- Job: joins the moulded front panel of a bench instrument to its inner frame, at four points, two on each side.
- Datum: the axis of an M3 insert, where it meets the end face of its moulded boss. The screw enters from behind.
- Frame: a vertical plate, 5 mm thick, whose inner face lies 12 mm outboard of the datum. Its front edge is 17 mm behind the boss face.
- An M4 bolt comes through that plate from outside, 29 mm behind the boss face and at the insert's height. Nobody can reach its inner end once the panel is on.
- The panel must shift by 0.3 mm each way at the M3 screw, to centre it on a drawer.
- Load: 15 N in any direction at the insert, when someone lifts the instrument by its front.
- Dry indoor air.
- 4,000 a year, for left and right sides.

Two faces at right angles, 12 mm apart sideways, call for a folded angle. I laser-cut it from 2 mm DC01 steel and bend it once, with a 2 mm inside radius. The strip is 18 mm wide and symmetrical about its holes, so one shape serves both sides.

The short leg has a 3.6 mm hole, which gives the M3 screw its 0.3 mm each way. The long leg reaches 36 mm back and has a 5.4 mm hole for an M4 clinch nut, because the bolt's inner end can't be reached.

A sideways 15 N that pulls the long leg away from the frame bends it most at the bolt hole: 15 x 29 / 8.4 mm³ = 52 MPa, low for this steel. A vertical 15 N tries to turn the bracket about its bolt with 15 x 29 = 435 N mm, which the bolt's clamping friction has to hold. Zinc plating keeps rust off the cut edges.

The part in build123d (millimetres):

```python
"""Bracket."""

from build123d import *

BOSS_X = 62
BEND_R = 2
RAIL_X = 66.5
BLOCK_H = 10
BLOCK_SEAT = 2.5
TRAY_T = 2
FRAME_X = RAIL_X + BLOCK_H - BLOCK_SEAT
BRACKET_REACH = 29
CLINCH_HOLE = {3: 4.2, 4: 5.4}
UP = (Align.CENTER, Align.CENTER, Align.MIN)
CENTRE, CUT = [(0, 0)], Mode.SUBTRACT


def rod(d, z0, z1, at=CENTRE, on=Plane.XY, mode=Mode.ADD):
    with Locations(on.offset(z0)), Locations(*at):
        Cylinder(d / 2, z1 - z0, align=UP, mode=mode)


def bore(d, z0, z1, at=CENTRE, on=Plane.XY):
    rod(d, z0, z1, at, on, CUT)


def folded(points, t, on, z0, z1):
    """Sheet bent along a line of corners; the metal lies to the left of the line."""
    with BuildSketch(on.offset(z0)) as section:
        with BuildLine():
            Polyline(*points)
            offset(amount=t, side=Side.LEFT, kind=Kind.INTERSECTION)
        make_face()
        for before, corner, after in zip(points, points[1:], points[2:]):
            left = (Vector(corner) - Vector(before)).cross(Vector(after) - Vector(corner)).Z > 0
            fillet(section.vertices().sort_by_distance(corner)[1], BEND_R + t * (not left))
            fillet(section.vertices().sort_by_distance(corner)[0], BEND_R + t * left)
    extrude(section.sketch, z1 - z0, dir=on.z_dir)


x = FRAME_X - BOSS_X
with BuildPart() as p:
    folded([(-6, 0), (x, 0), (x, BRACKET_REACH + 7)], TRAY_T, Plane.XY, -9, 9)
    bore(3.6, -TRAY_T, 0, on=Plane.XZ)
    bore(CLINCH_HOLE[4], 0, x, [(BRACKET_REACH, 0)], Plane.YZ)

result = p.part
```
